Each of the two baking plates in a waffle machine has live heater ends and hot wiring on its back, which this part encloses; 6,000 are needed a year. Measured from the plate's flat back and its centre, the part must fit inside a drip edge of 94.8 mm radius, go round a hinge-arm neck 70 mm wide and 25 mm high at the rear, and close over a soft felt disc of 85 mm radius whose top lies at 45.4 mm before it is pressed. A central M10 nut, its face 43.4 mm up, is the only fixing point. Batter runs over the outside, the plate reaches 230 °C in use, and the joint to the plate must stay pressed shut.

One round shape serves both plates, and 6,000 a year pay for a drawing tool. I use stainless 304, which draws well and resists batter and heat, in 0.6 mm sheet.

The cup is 180 mm across and 45 mm high, with a 3.6 mm outside radius at the roof. Its flange reaches 94 mm radius, 0.8 mm inside the drip edge, so overflow falls past the joint.

The roof's underside lies at 44.4 mm, 1 mm above the nut. Tightening the single bolt through the 10.5 mm hole springs the roof down by that 1 mm, and the roof then keeps the flange pressed on the plate.

At the rear a notch 25.3 mm high clears the neck by about 0.3 mm above and 0.4 mm at each side. Its sides lean by 1.5° to follow the neck's casting draft. Notch and hole are cut after drawing, so that they are not distorted.

CAD program (FreeCAD, mm):

```python
"""Cover."""

import FreeCAD as App
import Part
from FreeCAD import Vector
from math import radians, sqrt, tan

PLATE_R = 98
DEPTH = 17
WALL = 4
BACK = DEPTH + WALL
DRAFT = 1.5
NECK_HALF = 35
NECK_TOP = 46
COVER_R, COVER_H, COVER_T, COVER_FLANGE, COVER_ROUND, FLANGE_ROUND = 90, 45, 0.6, 94, 3.6, 2
NOTCH_HALF, NOTCH_H, COVER_HOLE = NECK_HALF + 0.4, NECK_TOP - BACK + 0.3, 10.5


def slope(run, angle):
    return run * tan(radians(angle))


def line(start, end):
    return Part.LineSegment(start, end).toShape()


def quarter(start, end, centre):
    radius = (start - centre).Length
    middle = centre + (start + end - centre * 2).normalize() * radius
    return Part.Arc(start, middle, end).toShape()


def cover_shell():
    r, t = COVER_R, COVER_T
    top_centre = Vector(r - COVER_ROUND, 0, COVER_H - COVER_ROUND)
    flange_centre = Vector(r + FLANGE_ROUND, 0, t + FLANGE_ROUND)
    points = [
        Vector(COVER_HOLE / 2, 0, COVER_H),
        Vector(r - COVER_ROUND, 0, COVER_H),
        Vector(r, 0, COVER_H - COVER_ROUND),
        Vector(r, 0, t + FLANGE_ROUND),
        Vector(r + FLANGE_ROUND, 0, t),
        Vector(COVER_FLANGE, 0, t),
        Vector(COVER_FLANGE, 0, 0),
        Vector(r + FLANGE_ROUND, 0, 0),
        Vector(r - t, 0, t + FLANGE_ROUND),
        Vector(r - t, 0, COVER_H - COVER_ROUND),
        Vector(r - COVER_ROUND, 0, COVER_H - t),
        Vector(COVER_HOLE / 2, 0, COVER_H - t),
    ]
    profile = Part.Wire([
        line(points[0], points[1]),
        quarter(points[1], points[2], top_centre),
        line(points[2], points[3]),
        quarter(points[3], points[4], flange_centre),
        line(points[4], points[5]),
        line(points[5], points[6]),
        line(points[6], points[7]),
        quarter(points[7], points[8], flange_centre),
        line(points[8], points[9]),
        quarter(points[9], points[10], top_centre),
        line(points[10], points[11]),
        line(points[11], points[0]),
    ])
    return Part.Face(profile).revolve(Vector(0, 0, 0), Vector(0, 0, 1), 360)


cover = cover_shell()

edge = [(-sqrt((COVER_R - COVER_T)**2 - (NOTCH_HALF - slope(z, DRAFT))**2), z) for z in (NOTCH_H, 0)]
# the notch closes round the arm's tapered neck
outline = [(-PLATE_R, NOTCH_H), (-PLATE_R, 0), *edge[::-1], (-PLATE_R, NOTCH_H)]
notch = Part.Face(Part.makePolygon([Vector(-PLATE_R, y, z) for y, z in outline])).extrude(Vector(2 * PLATE_R, 0, 0))

result = cover.cut(notch)
Part.show(result)
```
